This part closes the top of a recovery latch on an underwater vehicle and holds the upper end of the jaw's pivot pin. Measure from the latch's front face and the centreline.

The body below is 148 mm wide and 207 mm long, then continues as a 65 mm neck to 317 mm. Its mouth is 124 mm wide in front, narrows to 26 mm at 72 mm, and ends in a half-round centred at 132 mm. A 16 mm line runs through it and may bend up over the top. The deck surface is 18 mm above the body's top face, and the two must finish flush.

The 16 mm pin stands 46 mm to starboard, 57 mm back. In a snatch it pushes on this part with 7.3 kN, forward and to starboard. The body's top 27 mm are solid behind 145 mm, apart from a rod bore 65 mm to starboard, 7 mm under the top face. Sea water; four a year.

The cap repeats the body's outline, so the line meets no step, and is 18 mm thick to end flush with the deck. The upper edges along the mouth are rounded to 12 mm where the line can bend over them.

The pin sits in a reamed 16.03 mm hole through the full thickness: 7,300 / (16 × 18) = 25 MPa, light for 6061-T6.

Screws alone would let the cap slip under that push. Two 10 mm dowels, 45 mm each side and 157 mm back, carry it into the body. The worse one takes about 4.6 kN, or 59 MPa in shear. Their holes are blind, so the deck face stays closed.

Two M10 screws, 50 mm each side and 182 mm back, and one M6 between them hold the cap down. All are counterbored below the surface and clear of the rod bore. The cap is milled from plate and painted.

The model, in build123d:

```python
"""Latch cap. x points to port from the centreline, y aft and z up. The latch's front face is at y = 678, the body's top face at z = 62 and the deck surface at z = 80."""

from typing import NamedTuple
from build123d import *

NOSE_SEAM = 970
TAIL_SEAM = 3780
DECK_TOP = 80
STRIP_W = 65
LATCH_W, LATCH_Y, LATCH_ROUND = 148, (678, 885), 12
THROAT_W, THROAT_Y, EYE_Y, MOUTH_X = 26, 750, 810, 62
JAW_PIVOT = (-46, 735)
JAW_LEVELS = (36, 62)
LATCH_SCREWS_AT = ((-50, 860), (50, 860))
FRAME_T = 20
SADDLE_PITCH = 690
SADDLE_Y = [1505 + k * SADDLE_PITCH for k in range(4)]
FRAME_Y = [NOSE_SEAM + FRAME_T / 2, *SADDLE_Y, TAIL_SEAM - FRAME_T / 2]
EARED_Y = FRAME_Y[0:5:2]
BEAM_PAD_T = 5
EAR_Y = [y + FRAME_T / 2 for y in EARED_Y]
BEAM_Y = [y + BEAM_PAD_T for y in EAR_Y]
CLEARANCE = {3: 3.4, 4: 4.5, 5: 5.5, 6: 6.6, 8: 9, 10: 11, 12: 13.5}
HEAD = {3: 5.5, 4: 7, 5: 8.5, 6: 10, 8: 13, 10: 16, 12: 18}
UP = (0, 0, 1)
DOWN = (0, 0, -1)


class Bore(NamedTuple):
    """A hole that enters at `at` and runs `along`. A counterbore or spot face is `head` across and `seat` deep."""
    kind: str
    d: float
    at: tuple
    along: tuple
    depth: float
    through: bool = True
    head: float = 0
    seat: float = 0
    pitch: float = 0


def reamed(d, at, along, depth, through=True):
    return Bore("reamed", d, at, along, depth, through)


def counterbored(m, at, along, depth, seat):
    return Bore("counterbored", CLEARANCE[m], at, along, depth, head=HEAD[m] + 1.5, seat=seat)


def tap_drill(hole):
    return round((hole.d - hole.pitch) * 10 + 0.01) / 10


def mouth(hole, depth=0):
    """The plane across a hole, `depth` inside it, with z pointing out."""
    way = Vector(hole.along).normalized()
    return Plane(Vector(hole.at) + way * depth, z_dir=-way)


def drill(holes):
    """Takes the holes out of the piece that is being built. A blind thread is drilled three pitches deeper."""
    cutters = []
    for h in holes:
        r, wall = h.d / 2, []
        if h.kind == "sunk":
            wall += [(h.head / 2 + 1, 1), (r, r - h.head / 2)]
        elif h.seat:
            wall += [(h.head / 2, 1), (h.head / 2, -h.seat), (r, -h.seat)]
        else:
            wall += [(r, 1)]
        if h.through:
            wall += [(r, -h.depth - 1), (0, -h.depth - 1)]
        else:
            wall += [(r, -h.depth)]
            if h.kind == "tapped":
                r = tap_drill(h) / 2
                wall += [(r, -h.depth), (r, -h.depth - 3 * h.pitch)]
            wall += [(0, wall[-1][1] - 0.6 * r)]
        section = Face(Wire.make_polygon([(x, 0, z) for x, z in [(0, 1), *wall]]))
        cutters.append(mouth(h) * (Rot(0, 0, 35) * Solid.revolve(section, 360, Axis.Z)))
    add(cutters, mode=Mode.SUBTRACT)


def outline(*corners):
    """A face through corners (x, y); a third number rounds that corner, a negative one chamfers it."""
    with BuildSketch() as face:
        Polygon(*[c[:2] for c in corners], align=None)
        for x, y, size in (c for c in corners if len(c) == 3):
            corner = face.vertices().sort_by_distance((x, y, 0))[0]
            fillet(corner, size) if size > 0 else chamfer(corner, -size)
    return face.sketch


WING_AFT = BEAM_Y[0]
JAW_LOW, JAW_HIGH = JAW_LEVELS
PIVOT_D = 16
LATCH_DOWELS_AT, LATCH_DOWEL_L, LATCH_DOWEL_SEAT = ((-45, 835), (45, 835)), 20, 12  # they lead the pivot's load from the cap into the body


def latch_plan():
    half, tang, throat, (front, back) = LATCH_W / 2, STRIP_W / 2, THROAT_W / 2, LATCH_Y
    port = ((throat, THROAT_Y, 20), (MOUTH_X, front, 14), (half, front), (half, back, 11), (tang, back, 6.5), (tang, WING_AFT))
    with BuildSketch() as plan:
        add(outline((throat, EYE_Y), *port, *((-c[0], *c[1:]) for c in reversed(port)), (-throat, EYE_Y)))
        with Locations((0, EYE_Y)):
            Circle(throat, mode=Mode.SUBTRACT)
    return plan.sketch


def mouth_edges(part, z):
    """The edges at height z that the line runs along."""
    return [e for e in part.edges() if abs(e.center().Z - z) < 0.01 and abs(e.center().X) < LATCH_W / 2 - 0.01 and e.center().Y < EYE_Y + THROAT_W]


LATCH_CAP_HOLES = [*(counterbored(10, (*at, DECK_TOP), DOWN, DECK_TOP - JAW_HIGH, 11) for at in LATCH_SCREWS_AT),
                   counterbored(6, (0, LATCH_SCREWS_AT[0][1] - 6, DECK_TOP), DOWN, DECK_TOP - JAW_HIGH, 7), reamed(PIVOT_D + 0.03, (*JAW_PIVOT, DECK_TOP), DOWN, DECK_TOP - JAW_HIGH)]
CAP_DOWEL_HOLES = [reamed(10.03, (*at, JAW_HIGH), UP, LATCH_DOWEL_L - LATCH_DOWEL_SEAT + 3, False) for at in LATCH_DOWELS_AT]

with BuildPart() as cap:
    extrude(Pos(0, 0, JAW_HIGH) * latch_plan(), amount=DECK_TOP - JAW_HIGH, dir=UP)
    fillet(mouth_edges(cap.part, DECK_TOP), LATCH_ROUND)
    drill(LATCH_CAP_HOLES + CAP_DOWEL_HOLES)

result = cap.part
```
